Terminal devices for our prosthetic arms, a printed hand and a printed gripper, each need the standard wrist connector. There are two per set, 100 a year.

On the arm's side is a brass nut with a 1/2-20 UNF thread, 12 mm deep. The connector's thread side must be 12.7 mm long from the device's face. A nylon-tipped screw presses on the thread to give friction, and the device stands 1 mm off the nut so that it can turn both ways.

On the device's side is a bore, 8.2 mm wide and 20 mm deep, measured from a seat 2 mm behind the device's face. A 3 mm pin crosses it 13 mm from that seat. In the hand, the seat is the floor of a recess 18.4 mm wide.

It carries 78 N, along or across the axis at the device's face, and 1.6 N m of twist. The thread is turned by hand daily and meets sweat.

A thread in the printed device would wear and strip, so the connector is one steel piece, turned from stainless 316 bar and left bright. Free-cutting steel is easier to turn to a clean 1/2-20 thread for the nylon tip to run on. But it rusts in sweat, and blackening hardly slows that: rust would roughen the thread, wear the nylon tip and make the device hard to turn. Stainless 316 stands up to sweat and runs well in the brass nut. It is slower to cut, and its thread needs sharp tools and deburring, which is little to ask for 100 a year.

A flange, 18 mm across and 2 mm thick, spreads the load on the device's seat. The thread side is 12.7 mm long, with a 2 mm relief beside the flange so that the thread can run out. The relief is 10.7 mm across, just under the thread's root. A 1 mm chamfer at the tip starts it in the nut.

The shank is 8 mm across and 19 mm long, so it stops 1 mm short of the bore's end and leaves 0.1 mm all round for epoxy. Epoxy holds poorly on smooth stainless, so the shank is roughened and degreased before it is bonded. The 3 mm pin backs up the bond. On its own it would take the twist as 1.6 N m / 8 mm = 200 N at each side, or 28 MPa in shear, which is light for steel.

CAD program (CadQuery, mm):

```python
"""Stud, of stainless 316, left bright. z = 0 is the face that the device seats on."""

import cadquery as cq

PIN_SEAT = 3.1
WRIST_D = 12.7
STUD_THREAD = 12.7
STUD_FLANGE_D, STUD_FLANGE_T, STUD_SHANK_D, STUD_SHANK, STUD_PIN = 18, 2, 8, 19, 13
STUD_HOLE = PIN_SEAT
STUD_RELIEF = 2
STUD_LEAD = 1

r, shank, tip, neck = WRIST_D / 2, STUD_SHANK_D / 2, -STUD_FLANGE_T - STUD_THREAD, -STUD_FLANGE_T - STUD_RELIEF
stud = (
    cq.Workplane("XZ")
    .polyline([
        (0, tip), (r - STUD_LEAD, tip), (r, tip + STUD_LEAD), (r, neck), (r - STUD_LEAD, neck), (r - STUD_LEAD, -STUD_FLANGE_T), (STUD_FLANGE_D / 2, -STUD_FLANGE_T),
        (STUD_FLANGE_D / 2, 0), (shank, 0), (shank, STUD_SHANK - STUD_LEAD), (shank - STUD_LEAD, STUD_SHANK), (0, STUD_SHANK),
    ])
    .close()
    .revolve(360, (0, 0, 0), (0, 1, 0))
)
pin_hole = cq.Workplane("XZ").moveTo(0, STUD_PIN).circle(STUD_HOLE / 2).extrude(STUD_SHANK_D, both=True)

result = stud.cut(pin_hole)
```
